A spraying drone carries its two battery packs on the lid of its electronics hatch. Design that lid. The datum is the hatch's centre, with y to the rear.

1. It closes a round opening of 250 mm in a flat deck, on a foam ring 250 mm inside and 288 mm outside.
2. Eight M3 threaded posts stand under the deck on a radius of 135 mm, evenly spaced from +x. Shims hold the lid 1 mm above the deck.
3. The packs are 82 mm wide and 235 mm long, centred at x = ±42.5, y = -5. They lie flat on the lid.
4. Each pack has two straps, 22 mm wide and 1.2 mm thick, at y = ±56. They loop under the lid. Trays 181 x 33 mm, bonded below each row, keep the water out.
5. In a hard climb each pack presses with 82 N.
6. Neighbours on the deck leave 330 mm across.
7. Rain and pesticide drift reach it. 800 a year.

The lid has to seal, carry two packs and let their straps through. I rout it from 2 mm phenolic laminate, which needs no tool of its own and stands up to damp. As a plain disc held at the hatch's edge, it sees about 16 MPa under 164 N. Its sag, with the strap slots cut in it, is to be tested.

At 290 mm across it covers the whole foam ring and stays inside the free 330 mm. Eight countersunk holes sit over the posts. All of them lie outside the packs' outlines.

The straps need six slots, not eight. The packs stand 3 mm apart, so their inner straps share the middle slots: two thicknesses make 2.4 mm in a 3.2 mm slot. The outer slots are centred 85.1 mm from the middle, just outside the packs, so the straps pull straight down. Each slot has 22 mm of straight length and round ends that suit the cutter. All six lie inside the hatch opening, clear of the foam.

The model, in CadQuery:

```python
"""Deck cover."""

import cadquery as cq

CLEAR = {2: 2.4, 3: 3.4, 4: 4.5, 5: 5.5}
SINK_D = 6.72
COVER_D = 290
COVER_T = 2
COVER_SCREWS = 8
COVER_SCREW_R = 135
BATTERY = (82, 235, 95)
BATTERY_AT = (42.5, -5)
BATTERY_STRAP_Y, BATTERY_STRAP_W, STRAP_SLOT_W = 56, 22, 3.2
STRAP_SLOT_X = BATTERY_AT[0] + (BATTERY[0] + STRAP_SLOT_W) / 2

cover = (
    cq.Workplane("XY")
    .circle(COVER_D / 2)
    .rarray(STRAP_SLOT_X, 2 * BATTERY_STRAP_Y, 3, 2)
    .slot2D(BATTERY_STRAP_W + STRAP_SLOT_W, STRAP_SLOT_W, 90)
    .extrude(COVER_T)
    .faces(">Z")
    .workplane(origin=(0, 0, COVER_T))
    .polarArray(COVER_SCREW_R, 0, 360, COVER_SCREWS)
    .cskHole(CLEAR[3], SINK_D, 90)
)

result = cover
```
